- Connects an installer's control wire to a magnet coil: 220 V, 0.04 A held.
- Positions count from the screw's axis and the top face on which the wire lies.
- Screw: M3 × 6 with a 6.8 mm square clamp washer, for wire of 1 to 2.5 mm², tightened with up to 0.5 N·m.
- Plastic seat toward the coil: a slot 3.52 mm wide and 1.6 mm high, from 4.25 to 9.25 mm. Behind it is a hollow, up to 16 mm, where the coil's thin lead is soldered on.
- Pocket round the screw: 7.1 mm wide. Below the strip is a well 4.9 mm wide, whose floor is 4.2 mm under the top face.
- The case's wall stands 3.85 mm in front of the axis and may take the 50 N pull on the wire.
- Sometimes humid, up to 40 °C.
- Yearly need: 200,000.

At 0.04 A the current decides nothing; the screw, the seat and the solder joint set the sizes. At 200,000 a year I stamp the terminal from 1.6 mm brass in a progressive die, and tin it so that the lead solders well.

Sheet of 1.6 mm holds only three turns of an M3 thread. A collar drawn 1.4 mm downward makes it 3 mm, or six turns. The collar is 4.6 mm across and goes into the well under the strip.

The pad is 6.9 mm square, just larger than the clamp washer. It ends 0.4 mm short of the case's wall, so a hard pull on the wire is stopped there and doesn't draw the tag out.

The tag is 3.6 mm wide, 0.08 mm over its slot, and is pressed in along 5 mm, which also resists the screw's torque. It runs to 12.5 mm from the axis, so 3.25 mm stands free in the hollow for soldering. Its inner corners have a radius of 0.8 mm and end where the seat begins.

The model, in CadQuery:

```python
"""Coil terminal."""

import cadquery as cq

STRIP_T = 1.6
CORNER_R = 0.8
COLLAR_H = 1.4
THREAD = 3
COIL_PAD = 6.9
TAG_W = 3.6
TAG_L = 12.5
COIL_TERMINAL = (COIL_PAD, COIL_PAD, TAG_W, TAG_L)


def terminal_strip(pad_w, pad_l, tongue_w, length):
    """A pad with a tapped collar under it and a tongue toward +y; its top is z = 0."""
    tongue = cq.Workplane("XY").center(0, length / 2).rect(tongue_w, length).extrude(-STRIP_T)
    strip = (
        cq.Workplane("XY")
        .rect(pad_w, pad_l)
        .extrude(-STRIP_T)
        .union(tongue)
        .edges("|Z")
        .fillet(CORNER_R)
    )
    collar = cq.Workplane("XY").circle((THREAD + STRIP_T) / 2).extrude(-STRIP_T - COLLAR_H)
    return strip.union(collar).faces(">Z").workplane(origin=(0, 0, 0)).hole(THREAD)


result = terminal_strip(*COIL_TERMINAL)
```
